The last gear of a toy robot's lift turns the arm's shaft through 95°. It must be fast on that shaft, which is steel, 5 mm thick and knurled.

Place 0 at the inner face of the toothed part, counting toward the near bearing. The driving pinion has 10 teeth, module 0.8, 20°, shift +0.4, sits 13.87 from the shaft and runs from −0.2 to 5.0. Next to it on the same spindle is a wheel 19 across, from −3.4 to −0.2. The bearing's face is at 6.2. A neighbouring spindle 15.5 away carries a hub 4.1 across.

Normal torque is 0.12 N m. If someone forces the arm it reaches 0.47 N m, until a clutch elsewhere gives way. The case is closed but not sealed. One robot takes one, so plan for 30,000 a year.

At 0.47 N m the teeth carry 0.47 / 0.0096 = 49 N. The pinion's distance gives 24 teeth, and a face of 5 mm uses its full useful length. The stress is then about 49 / (5 × 0.8 × 0.34) = 36 MPa, which acetal takes for a moment.

The gear is pressed on the knurl with a bore of 4.92 mm. To spread the grip, the hub is 11.1 mm long, much longer than the teeth. It is 7.8 mm across, which leaves just under 0.5 mm to the large wheel beside it. On the other side it ends 0.1 mm short of the bearing and so stops the shaft that way. The other way the arm's fork, clamped on the shaft, stops it against the case after 0.4 mm. Within 0.2 mm the toothed part already touches the large wheel's face, but that wheel is backed only by the clutch's spring and yields.

A solid disc 5 mm thick would sink and pull the teeth out of round, so a ring is cored from one face and leaves a 2 mm web. The mould gate is on the hub's free end, away from the bearing.

CAD program (FreeCAD, mm):

```python
"""Output gear."""

import FreeCAD as App
import Part
from FreeCAD import Vector
from math import acos, cos, degrees, pi, radians, sin, tan


def polar(length, angle):
    return Vector(length * cos(radians(angle)), length * sin(radians(angle)), 0)


WALL = 1.5
DRAFT = 0.6
LEAD = 0.3                                   # lead-in of bores and pins
PRESSURE, THINNING = 20, 0.05
COARSE, Z_OUTPUT = 0.8, 24                   # module and wheel of the arm's last stages
PRESS_FIT = 0.08
STACK_END = 17.9
FINAL_FACE = 5
LIFT_HALF = 25
LIFT_FACE = 4
LIFT_SHAFT_D = 5
OUTPUT_X = LIFT_FACE + STACK_END - FINAL_FACE
OUTPUT_HUB, OUTPUT_HUB_D = (OUTPUT_X - 5, LIFT_HALF - WALL - 0.5), 7.8


def boss(d, z0, z1):
    """A round boss drawn from z0 to z1, narrowing by the draft as it goes."""
    height = abs(z1 - z0)
    way = Vector(0, 0, 1 if z1 > z0 else -1)
    return Part.makeCone(d / 2, d / 2 - height * tan(radians(DRAFT)), height, Vector(0, 0, z0), way)


def pitch_radius(z, module):
    return module * z / 2


def root_radius(z, module):
    return pitch_radius(z, module) - module * 1.25


def tip_radius(z, module):
    return pitch_radius(z, module) + module


def teeth(z, module):
    """An involute spur gear with a tooth on +x."""
    alpha, pitch = radians(PRESSURE), pitch_radius(z, module)
    base, root, tip = pitch * cos(alpha), root_radius(z, module), tip_radius(z, module)
    thickness = module * pi / 2 - THINNING

    def flank(radius, side, tooth):
        roll = acos(min(base / radius, 1))
        half = thickness / (2 * pitch) + tan(alpha) - alpha - (tan(roll) - roll)
        return polar(radius, 360 * tooth / z + side * degrees(half))

    low = base if base > root + 0.05 else root
    middle = (low + tip) / 2
    edges = []
    for k in range(z):
        if low > root:
            edges.append(Part.LineSegment(flank(root, -1, k), flank(low, -1, k)).toShape())
        edges.append(Part.Arc(flank(low, -1, k), flank(middle, -1, k), flank(tip, -1, k)).toShape())
        edges.append(Part.LineSegment(flank(tip, -1, k), flank(tip, 1, k)).toShape())
        edges.append(Part.Arc(flank(tip, 1, k), flank(middle, 1, k), flank(low, 1, k)).toShape())
        if low > root:
            edges.append(Part.LineSegment(flank(low, 1, k), flank(root, 1, k)).toShape())
        edges.append(Part.LineSegment(flank(root, 1, k), flank(root, -1, (k + 1) % z)).toShape())
    return Part.Face(Part.Wire(edges))


def make_output_gear():
    start, end = (x - OUTPUT_X for x in OUTPUT_HUB)
    hub, rim, web = OUTPUT_HUB_D / 2, root_radius(Z_OUTPUT, COARSE) - 1.7, 2
    part = teeth(Z_OUTPUT, COARSE).extrude(Vector(0, 0, FINAL_FACE))

    # cored
    depth, floor = FINAL_FACE - web, Vector(0, 0, web)
    core = Part.makeCone(rim - 0.1, rim, depth, floor).cut(Part.makeCone(hub + 0.1, hub, depth, floor))
    core = core.makeFillet(0.4, [e for e in core.Edges if abs(e.CenterOfMass.z - web) < 0.01])
    part = part.cut(core)

    part = part.fuse(boss(OUTPUT_HUB_D, FINAL_FACE, end))
    part = part.fuse(boss(OUTPUT_HUB_D, 0, start)).removeSplitter()

    # bore with its chamfered mouth at the start
    radius, mouth = (LIFT_SHAFT_D - PRESS_FIT) / 2, Vector(0, 0, start)
    part = part.cut(Part.makeCylinder(radius, end - start, mouth))
    part = part.cut(Part.makeCone(radius + LEAD, radius, LEAD, mouth))
    return part.removeSplitter()


result = make_output_gear()
Part.show(result)
```
